- Carries one side of a robot's wrist body in its fork, and lets the leads of the last motor through along the swing axis.
- Wrist body: a flat face on an 86 mm boss, a 62 mm H7 pilot bore, and six M4 threads on a 70 mm circle. This face is the datum.
- Bearing: thin-section, 80 mm bore, 10 mm wide, lying against the same face. Its inner ring turns with the wrist and must not creep or wander off.
- The leads need a way at least 45 mm wide, and a clip with one M4 screw beside it.
- Load: about 400 N across the axis; swing ±150°.
- Under a cover, lightly greased. 400 a year.

What counts here is that the pilot and the bearing seat share one axis, so both are turned in one chucking. The pilot is 62 mm across and 6 long. The seat is 80.015 mm, a light press in the bearing's bore, and exactly 10 mm long. An 86 mm lip, 3 mm thick, follows it and shuts the inner ring in between itself and the wrist.

The bore is 54 mm, so the leads pass with room to move. Between bore and seat there are 13 mm of wall, and the six screws have to go through it. Their 4.5 mm holes leave 2.8 mm below the bearing seat. That is thin for a press fit in aluminium, so I choose C45 steel, blackened.

The clip's M4 thread sits on the same 70 mm circle, midway between two screws, 18 mm from each.

The model, in CadQuery:

```python
"""Trunnion."""

import math
import cadquery as cq

PLAY = 0.04  # comes off every pilot
PRESS = 0.015
CLEAR = {3: 3.4, 4: 4.5, 5: 5.5, 6: 6.6, 8: 9, 10: 11, 12: 13.5, 16: 18}
THIN_BEARING = (80, 100, 10)
TRUNNION_PILOT, TRUNNION_BORE, TRUNNION_PCD, TRUNNION_LIP = 62, 54, 70, 3
TRUNNION_CLIP_TURN = 240
EDGE = 0.8


def polar(radius, angle):
    return radius * math.cos(math.radians(angle)), radius * math.sin(math.radians(angle))


TRUNNION_L = THIN_BEARING[2] + TRUNNION_LIP

pilot = (
    cq.Workplane("XY")
    .circle((TRUNNION_PILOT - PLAY) / 2)
    .extrude(-6)
    .faces("<Z").edges().chamfer(EDGE)
)
seat = (
    cq.Workplane("XY")
    .circle((THIN_BEARING[0] + PRESS) / 2)
    .extrude(THIN_BEARING[2])
    .faces("<Z").edges().chamfer(EDGE)
)
lip = (
    cq.Workplane("XY")
    .workplane(offset=THIN_BEARING[2])
    .circle((THIN_BEARING[0] + 6) / 2)
    .extrude(TRUNNION_LIP)
    .edges("%CIRCLE").chamfer(EDGE)
)

trunnion = (
    pilot.union(seat).union(lip)
    .faces(">Z").workplane(origin=(0, 0, 0))
    .hole(TRUNNION_BORE)
    .edges("%CIRCLE").edges(cq.selectors.RadiusNthSelector(0)).chamfer(EDGE)
)

# trunnion screws
trunnion = (
    trunnion.faces(">Z").workplane(origin=(0, 0, 0))
    .polarArray(TRUNNION_PCD / 2, 30, 360, 6)
    .hole(CLEAR[4], TRUNNION_L)
)

# lead clip screw
trunnion = (
    trunnion.faces(">Z").workplane(origin=(0, 0, 0))
    .pushPoints([polar(TRUNNION_PCD / 2, TRUNNION_CLIP_TURN)])
    .hole(4, TRUNNION_L)
)

result = trunnion
```
